Design the long middle piece of a levelling rod on a palletizing arm. The rod keeps the gripper level, and is pushed and pulled with up to 4.5 kN as the arms speed up and slow down.

Its end eyes are 920 mm apart, centre to centre. Into each end goes a turned, threaded insert of 25 outside, whose shoulder stands 68 from the eye's centre. The insert's spigot will be turned to suit your piece, and the joint is welded all round. One end has a left-hand thread, so fitters turn the finished rod to set its length.

A cable peg with a 25.5 bore slides over the painted rod, and cables are strapped along it. We build 150 arms a year, for dusty halls indoors.

Between the shoulders there are 920 - 2 x 68 = 784 mm to fill. A length of round S355 tube does it, sawn square at both ends. Round stock lets the peg slide on and lets the rod be turned to length.

Outside I take 25, flush with the inserts and inside the peg's bore. The peg has only 0.25 a side to spare, less the paint, so the weld seam that it passes must be ground flush before painting. The wall is 2. Buckling decides for a rod this slender: with I = 9,630 mm⁴ over 920 mm between the eyes, it buckles at 23.6 kN, five times the load. Plain stress is small, at 4,500 N / 144 mm² = 31 MPa.

The tube needs no holes or threads, as the inserts carry those. It weighs 0.9 kg.

The model, in CadQuery:

```python
"""Upper link tube."""

import cadquery as cq

FORE_L = 920
EYE_16 = dict(seat=42)
LINK_D = 25
LINK_WALL = 2
LINK_COLLAR = 26
LINK_START = EYE_16["seat"] + LINK_COLLAR

bore = LINK_D - 2 * LINK_WALL
od = LINK_D
length = FORE_L - 2 * LINK_START

result = cq.Workplane("XY").circle(od / 2).circle(bore / 2).extrude(length)
```
